A cabinet handle's shaft must stop after 90° in one direction, or in the other for a door of the opposite hand, using the same part; 20,000 are needed a year. Measured from the shaft's axis, the part is driven by an 11 mm square whose corners are turned to 13.92 mm, and works against two opposite stops on a zinc hub, each 45° wide, between 20.5 and 25.6 mm in diameter and 2.8 mm high. At rest the square's flats are parallel to the line through the stops; the space between hub face and the next shim is 2.8 mm, the torque at the stop reaches 25 N m, and the lever's own pocket, not this stop, must centre the closed lever.

A flat washer with two lugs does this, pierced and blanked from 2.5 mm C45. The thickness leaves 0.3 mm of end play.

Each lug is 45° wide: 180° less the 90° turn and the 45° stop. The lugs sit 45° off the square's flats, so refitting the washer a quarter turn round on the square moves them to the other side of the stops and reverses the hand. Merely turning it over about the line through its lugs changes nothing. The round body is 19.5 mm across and passes inside the stops with 0.5 mm to spare all round; the lugs reach 26 mm.

At 25 N m each lug presses with about 1,100 N on some 2.25 x 2.5 mm, or 195 MPa on the zinc. The square is loaded harder: near the ends of its flats I estimate 480 MPa, so the washer is hardened and tempered, then zinc plated.

The hole is 11.1 mm, and that play lets the pocket do the centring. Its corners are cut off by 1 mm, which the shaft's turned corners allow.

CAD program (CadQuery, mm):

```python
"""Stop washer. Refitted a quarter turn round on the square, it gives the other hand."""

import math

import cadquery as cq

HUB_D = 26
STOP_ANGLE = 45
STOP_H = 2.5
TURN = 90
DRIVE_AF, DRIVE_PLAY, STOP_WASHER_D = 11, 0.1, 19.5  # the play lets the pocket, not the stop, centre the shut lever

# Two opposite lugs on a disc, drawn about the Y axis
half_angle = math.radians(180 - TURN - STOP_ANGLE) / 2
inner, outer = STOP_WASHER_D / 2, HUB_D / 2
xi, yi = inner * math.sin(half_angle), inner * math.cos(half_angle)
xo, yo = outer * math.sin(half_angle), outer * math.cos(half_angle)

hole = (
    cq.Workplane("XY")
    .rect(DRIVE_AF + DRIVE_PLAY, DRIVE_AF + DRIVE_PLAY)
    .extrude(STOP_H)
    .edges("|Z")
    .chamfer(1)
)

washer = (
    cq.Workplane("XY")
    .moveTo(xi, yi)
    .lineTo(xo, yo)
    .threePointArc((0, outer), (-xo, yo))
    .lineTo(-xi, yi)
    .threePointArc((-inner, 0), (-xi, -yi))
    .lineTo(-xo, -yo)
    .threePointArc((0, -outer), (xo, -yo))
    .lineTo(xi, -yi)
    .threePointArc((inner, 0), (xi, yi))
    .close()
    .extrude(STOP_H)
    .edges("|Z")
    .fillet(0.5)
    .rotate((0, 0, 0), (0, 0, 1), (180 - TURN) / 2)
    .cut(hole)
)

result = washer
```
